- One part for two places in a motorised thumb, so 20 a year.
- Both places offer an M10 × 0.5 thread through an aluminium wall 4 mm thick. Depth is measured from the wall's inner face.
- Place one, behind a worm: a hardened 3 mm journal reaches 2 mm into the wall and turns there. A 5.2 mm shoulder on the worm ends at the inner face. The fitter must be able to set the worm's end play. Side load about 50 N, thrust about 80 N.
- Place two, at a hand-turned pivot: a fixed 3 mm pin reaches 2.9 mm into the wall, and its end needs support against about 200 N sideways. Two disc springs, 8 mm outside and 3.2 mm bore, lie against the inner face and must be drawn up until the joint holds by friction. Pressed through three quarters of their travel, they push with 357 N; flat, with about 465 N.
- Only the outer face can be reached with a tool.

Since both places need a 3 mm bearing that moves along its axis, the cap is a threaded plug with a bore: turning it sets the end play in one place and the spring load in the other. Thread locker then holds the setting. Phosphor bronze lets the hardened journal run directly in it, without a separate bush.

It is 4 mm long, the full thickness of the wall. Its chamfers leave 3.3 mm of that, about six and a half turns of the 0.5 mm thread. The bore is 3.03 mm. On the pivot, 200 N / (3 × 2.9 mm²) = 23 MPa.

A slot would cut into the bore's bearing length, so two 1.2 mm holes take a pin spanner. They stand 2.9 mm from the axis, which leaves nearly 0.8 mm to the bore. They end at a radius of 3.5 mm, inside the disc spring's rim at 4 mm, so the rim rests on an unbroken face. The worm's shoulder, 2.6 mm in radius, does run over their inner 0.3 mm, so they are deburred on that face. The cap is turned in one go and the holes are drilled through.

CAD program (build123d, mm):

```python
"""Bearing cap. One is the worm's rear bearing and takes up its end play; the other carries the swing's pivot and loads the disc springs. z = 0 is the face for the pin spanner."""

from build123d import *

AXLE_D = 3
RUNNING = 0.03
LEAD_IN = 0.3
CAP_D = 10
CAP_L = 4
SPANNER_D = 1.2
SPANNER_R = 2.9
SUBTRACT = dict(mode=Mode.SUBTRACT)


def circles(d, *points):
    with BuildSketch() as sketch:
        with Locations(*points):
            Circle(d / 2)
    return sketch.sketch


def turned(*profile):
    """A body of revolution about Z from points (diameter, z)."""
    with BuildPart() as body:
        with BuildSketch(Plane.XZ):
            Polygon(*[(d / 2, z) for d, z in profile], align=None)
        revolve(axis=Axis.Z)
    return body.part


BUSH_BORE = AXLE_D + RUNNING

with BuildPart() as cap:
    add(turned((0, 0), (CAP_D - 0.8, 0), (CAP_D, 0.4), (CAP_D, CAP_L - LEAD_IN), (CAP_D - 2 * LEAD_IN, CAP_L), (0, CAP_L)))
    extrude(circles(BUSH_BORE, (0, 0)), CAP_L, **SUBTRACT)
    extrude(circles(SPANNER_D, (-SPANNER_R, 0), (SPANNER_R, 0)), CAP_L, **SUBTRACT)

result = cap.part
```
